A pivot pin in a mobile robot's frame must neither slide out nor turn. This piece stops both, and has to come off with a hex key when the pivot is serviced. Measure from the pin's axis and the wall's front face.
- Pin: 19.95 mm diameter, standing 10 mm out of the wall. Next to the wall its top has a slot 4.5 mm wide, whose flat bottom lies 6 mm above the axis.
- Wall: two M5 threads, 14 mm to each side and 23 mm above the axis.
- A bracket limits the room to 40 mm each side and 40 mm above the axis.
- Bush friction drags the pin with up to 150 N endwise and 1.5 Nm in rotation.
- Dusty, dry halls. One per robot, 100 a year.

One flat plate can do both jobs: its face stops the pin endwise, and its straight lower edge lies over the slot's flat and stops rotation. I cut it by laser from 4 mm S235, which enters the 4.5 mm slot with 0.5 mm of play.

The lower edge sits 6.1 mm above the axis, so 0.1 mm stays free over the flat and the screws can pull the plate down on the wall. The flat is about 16 mm wide, so 1.5 Nm presses on its end with 1.5 / 0.008 = 190 N, which is little for this plate.

At 46 × 26 mm it surrounds both 5.5 mm screw holes with metal and stays inside the bracket's room. The corners are rounded to 3 mm, and zinc plating keeps rust out of the slot.

The model, in build123d:

```python
"""Keeper. y points up, and the pin's axis is at x = 0, y = 185; the wall's front face is z = 4."""

from build123d import *

CLEAR = {3: 3.4, 4: 4.5, 5: 5.5, 6: 6.6, 8: 9, 10: 11}  # ISO 273 medium


def grid(xs, ys):
    return [(x, y) for x in xs for y in ys]


def pair(half, middle=0):
    return (middle - half, middle + half)


ROCKER_Z = 185
PIN_D = 20
KEEPER = (46, 26, 4)
KEEPER_BITE = 4
KEEPER_SCREWS = grid(pair(14), [ROCKER_Z + 23])


def holes(diameter, spots):
    with Locations(*spots):
        Circle(diameter / 2, mode=Mode.SUBTRACT)


def panel(xs, ys, radius=0, mode=Mode.ADD):
    """A rectangle between two x and two y."""
    size = (abs(xs[1] - xs[0]), abs(ys[1] - ys[0]))
    with Locations((sum(xs) / 2, sum(ys) / 2)):
        RectangleRounded(*size, radius, mode=mode) if radius else Rectangle(*size, mode=mode)


low = ROCKER_Z + PIN_D / 2 - KEEPER_BITE + 0.1
with BuildPart() as part:
    with BuildSketch():
        panel(pair(KEEPER[0] / 2), (low, low + KEEPER[1]), 3)
        holes(CLEAR[5], KEEPER_SCREWS)
    extrude(amount=KEEPER[2])

result = part.part
```
